This housing closes the outer arm of a rental robot over motors, belts and live terminals, and comes off for service; 300 are needed a year. From the elbow axis and the arm's underside, x toward the nose, it stands on a cast rim at z = 27 that follows 55 mm radii round x = 0 and x = 280, with a 51.7 mm lip inside; it has to clear a motor up to z = 174 at x = 131 and a bracket of 50 mm radius up to z = 85 at the nose with screw heads up to z = 97 within 32 mm of x = 280 and four more, 8.5 mm wide, up to z = 90 at (267, ±41) and (293, ±41), and let out a 50 mm fitting at x = 0, from which a 35 mm conduit takes the harness to the base, a 46 mm cap at x = 280 and a row of ports on a fixed 38 mm wide panel at x = 22, y = −50, the topmost centred at z = 151. Fixing points are M3 threads at (125, ±12, 179.5) and, at z = 21, in the floors of two recesses in the rim's side and rear, at (53, −52) and (−52, −10), each 21 mm wide and open upward from z = 14, plus M4 screws from below at (254, ±41).

It needs screw bosses, wells and closely placed openings on a deep shell, so I mould it in self-coloured ABS V0. A thermoformed shell would need its bosses glued in and each opening trimmed. The mould is costly at this volume; scratches that don't show bare metal are part of the return.

The wall is 3 mm with 0.6° of draft. The roof is about 186 mm high over the motors and drops to 101 at the nose. The two round holes are 1 mm wider than fitting and cap. The fitting's hole is closed, so for service the cover slides up the conduit and stays on it; it comes right off only once the harness is freed at the base.

The port slot is open at the rim, so the cover lifts off over the fixed panel. It widens from 18 to 31 mm because its edges lean 3°, which lets the mould halves shut against each other there.

Two nose bosses take brass inserts. The roof and two rim tabs have 5 mm holes for steel bushes, so no screw squeezes the plastic. The tabs' holes lie across the mould's draw, so they are drilled in a jig after moulding.

The part in build123d (millimetres):

```python
"""Cover."""

import math
from types import SimpleNamespace as Sizes
from build123d import *

OUTER_LINK = 280
DRAFT = 1
POCKET_DRAFT = 2
FITTING_RIM = (50, 4)
ARM_RADIUS = 55
SEAM = 27
FRAME_WALL = 7
NOSE_TOP, HUMP_TOP, HUMP_RISE, SLOPE_FOOT, SLOPE_ANGLE, HUMP_RADIUS, SLOPE_RADIUS = 101, 180, 2.5, 225, 62, 70, 18
COVER_OVERHANG, COVER_EDGE = 1, 2
COVER_WALL = 3
COVER_DRAFT = 0.6
COVER_SCREW_X, COVER_SCREW_Y, COVER_SCREW_WELL, COVER_BOSS = 125, 12, 8, 12
BUSH = 5
TAB_X, TAB_ANGLE, TAB_WIDTH, TAB_BOTTOM, TAB_SCREW_Z = 53, 191, 14, 14.5, 21  # the rim's two tabs, on the far side and at the rear
RECESS_RADIUS = 3
NOSE_SCREW_X = -26
NOSE_SCREW_Y = 41
NOSE_SCREW_BOSS = 11
INSERT = 5.6
INSERT_FLANGE = (7.9, 1)
COVER_GAP = 0.5  # round the fitting and the stop cap
USER_X = 22
USER_Y = -50
USER_SLOT = 18
SHUT_OFF = 3  # the slot's edges lean by this, as the mould's halves shut on each other along them
USER_BOTTOM = 15.5
USER_PORT_Z, USER_PORT_PITCH = 75, 19  # from below: two air unions, tool socket, brake button, run lamp
BRACKET_TOP = 179.5
NUT_FLANGE_HEIGHT = 6
SCREW_NUT = Sizes(z=62, length=38, nose=32, case_z=70, case=21, circle=25, screw=3)
CAP = 46


def sin(degrees):
    return math.sin(math.radians(degrees))


def cos(degrees):
    return math.cos(math.radians(degrees))


def tan(degrees):
    return math.tan(math.radians(degrees))


BRIDGE_TOP = SCREW_NUT.case_z + SCREW_NUT.case - NUT_FLANGE_HEIGHT
RIM_RADIUS = ARM_RADIUS - COVER_WALL
USER_PORTS = [USER_PORT_Z + k * USER_PORT_PITCH for k in range(5)]
COVER_SCREWS = [(COVER_SCREW_X, s * COVER_SCREW_Y) for s in (-1, 1)]
NOSE_SCREWS = [(NOSE_SCREW_X, s * NOSE_SCREW_Y) for s in (-1, 1)]
ON_FACE = (Align.CENTER, Align.CENTER, Align.MIN)
UNDER_FACE = (Align.CENTER, Align.CENTER, Align.MAX)
USER = Plane((USER_X, USER_Y, 0), x_dir=(1, 0, 0), z_dir=(0, -1, 0))
TABS = [Plane((x + RIM_RADIUS * cos(a), RIM_RADIUS * sin(a), TAB_SCREW_Z), x_dir=(-sin(a), cos(a), 0), z_dir=(cos(a), sin(a), 0))
        for x, a in ((TAB_X, 270), (-COVER_OVERHANG, TAB_ANGLE))]


def top(z):
    """A face at height z that looks up."""
    return Plane.XY.offset(z)


def under(z):
    """A face at height z that looks down."""
    return Plane((0, 0, z), x_dir=(1, 0, 0), z_dir=(0, 0, -1))


def moved_by(points, x):
    return [(px + x, py) for px, py in points]


def holes(face, points, diameter, depth, lead_in=0.0):
    with Locations(face), Locations(*points):
        Cylinder(diameter / 2, depth, align=UNDER_FACE, mode=Mode.SUBTRACT)
        if lead_in:
            Cone(diameter / 2 - lead_in, diameter / 2 + lead_in, 2 * lead_in, align=UNDER_FACE, mode=Mode.SUBTRACT)


def two_circles(face, x0, r0, x1, r1):
    """Two circles on the x axis and their common tangents."""
    lean = math.degrees(math.asin((r0 - r1) / (x1 - x0)))
    a, b = (x0 + r0 * sin(lean), r0 * cos(lean)), (x1 + r1 * sin(lean), r1 * cos(lean))
    with BuildSketch(face) as outline:
        with BuildLine():
            Line((a[0], -a[1]), (b[0], -b[1]))
            ThreePointArc((b[0], -b[1]), (x1 + r1, 0), b)
            Line(b, a)
            ThreePointArc(a, (x0 - r0, 0), (a[0], -a[1]))
        make_face()
    return outline.sketch


def cover_body(inset=0.0):
    """The cover's skin, or with inset the room inside it."""
    rear, front = -2 * ARM_RADIUS, OUTER_LINK + 2 * ARM_RADIUS
    nose, hump = NOSE_TOP - inset, HUMP_TOP - inset / cos(HUMP_RISE)
    foot = SLOPE_FOOT - inset * tan(SLOPE_ANGLE / 2)
    brow = (nose + foot * tan(SLOPE_ANGLE) - hump) / (tan(SLOPE_ANGLE) + tan(HUMP_RISE))
    radius = ARM_RADIUS - inset
    with BuildPart() as body:
        extrude(two_circles(top(SEAM), -COVER_OVERHANG, radius, OUTER_LINK, radius), HUMP_TOP, taper=COVER_DRAFT)
        with BuildSketch(Plane.XZ) as side:
            Polygon((rear, 0), (front, 0), (front, nose), (foot, nose), (brow, hump + brow * tan(HUMP_RISE)),
                    (rear, hump + rear * tan(HUMP_RISE)), align=None)
            fillet([v for v in side.vertices() if abs(v.X - brow) < 0.1], HUMP_RADIUS - inset)
            fillet([v for v in side.vertices() if abs(v.X - foot) < 0.1], SLOPE_RADIUS + inset)
        extrude(amount=2 * ARM_RADIUS, both=True, mode=Mode.INTERSECT)
        roof = [f for f in body.faces() if f.normal_at().Z > 0.3]
        sides = [e for f in body.faces() if abs(f.normal_at().Z) < 0.1 for e in f.edges()]
        fillet([e for f in roof for e in f.edges() if any(e.is_same(s) for s in sides)], max(COVER_EDGE - inset, COVER_WALL / 3))
    return body.part


def cover_room():
    """The room inside the cover, round the bosses of its roof screws and of its nose's inserts."""
    boss_z, nose_screws = BRIDGE_TOP + INSERT_FLANGE[1], moved_by(NOSE_SCREWS, OUTER_LINK)
    depth = NOSE_TOP - COVER_WALL - boss_z
    with BuildPart() as room:
        add(cover_body(COVER_WALL))
        with Locations(top(BRACKET_TOP)), Locations(*COVER_SCREWS):
            Cone(COVER_BOSS / 2, COVER_BOSS / 2 + 0.2, 2 * COVER_WALL, align=ON_FACE, mode=Mode.SUBTRACT)
        with Locations(top(boss_z)), Locations(*nose_screws):
            Cone(NOSE_SCREW_BOSS / 2, NOSE_SCREW_BOSS / 2 + (NOSE_TOP - boss_z) * tan(DRAFT), NOSE_TOP - boss_z, align=ON_FACE, mode=Mode.SUBTRACT)
        nose, roof = room.faces().filter_by(GeomType.PLANE).sort_by(Axis.Z).filter_by(lambda face: face.inner_wires())
        fillet([e for wire in roof.inner_wires() for e in wire.edges()], COVER_WALL / 2)
        fillet([e for wire in nose.inner_wires() for e in wire.edges()], COVER_WALL / 3)
        with Locations(top(boss_z)), Locations(*nose_screws):
            Cone(INSERT / 2, INSERT / 2 - depth * tan(COVER_DRAFT), depth, align=ON_FACE)
    return room.part


def cover_openings():
    """Holes for the fitting and the stop cap, and the wells of the two screws."""
    with BuildPart() as openings:
        for x, z, d in ((0, HUMP_TOP, FITTING_RIM[0]), (OUTER_LINK, NOSE_TOP, CAP)):
            with Locations((x, 0, z - 2 * COVER_WALL)):
                Cone(d / 2 + COVER_GAP, d / 2 + COVER_GAP + 4 * COVER_WALL * tan(DRAFT), 4 * COVER_WALL, align=ON_FACE)
        with Locations(top(BRACKET_TOP)), Locations(*COVER_SCREWS):
            Cylinder(BUSH / 2, COVER_WALL, align=ON_FACE)
            with Locations((0, 0, COVER_WALL)):
                Cone(COVER_SCREW_WELL / 2, COVER_SCREW_WELL / 2 + 2 * COVER_WALL * tan(DRAFT), 2 * COVER_WALL, align=ON_FACE)
    return openings.part


def cover_slot(reach=FRAME_WALL):
    """The slot in the far wall, open at the rim."""
    upright = Plane(USER.origin, x_dir=(0, 0, 1), z_dir=USER.z_dir)
    flare = (USER_PORTS[-1] - USER_BOTTOM) * sin(SHUT_OFF)
    with BuildPart() as slot:
        extrude(two_circles(upright, USER_BOTTOM, USER_SLOT / 2 + flare, USER_PORTS[-1], USER_SLOT / 2), reach)
    return slot.part


def cover_tabs():
    """Two tabs that carry the wall on below the rim."""
    length = SEAM - TAB_BOTTOM
    with BuildPart() as outlines:
        for face in TABS:
            with BuildSketch(face) as outline, Locations((0, SEAM - TAB_SCREW_Z)):
                Trapezoid(TAB_WIDTH, length, 90 - POCKET_DRAFT, rotation=180, align=(Align.CENTER, Align.MIN))
                fillet(outline.vertices().group_by(Axis.Y)[0], RECESS_RADIUS)
            extrude(amount=2 * COVER_WALL, both=True)
    with BuildPart() as tabs:
        for radius, taper, mode in ((ARM_RADIUS, COVER_DRAFT, Mode.ADD), (RIM_RADIUS, -COVER_DRAFT, Mode.SUBTRACT)):
            extrude(two_circles(under(SEAM), -COVER_OVERHANG, radius, OUTER_LINK, radius), length + 1, taper=taper, mode=mode)
        add(outlines.part, mode=Mode.INTERSECT)
    return tabs.part


with BuildPart() as cover:
    add(cover_body())
    add(cover_room(), mode=Mode.SUBTRACT)
    add(cover_openings(), mode=Mode.SUBTRACT)
    add(cover_slot(), mode=Mode.SUBTRACT)
    add(cover_tabs())
    for face in TABS:
        holes(face.offset(COVER_WALL), [(0, 0)], BUSH, 2 * COVER_WALL)

result = cover.part
```
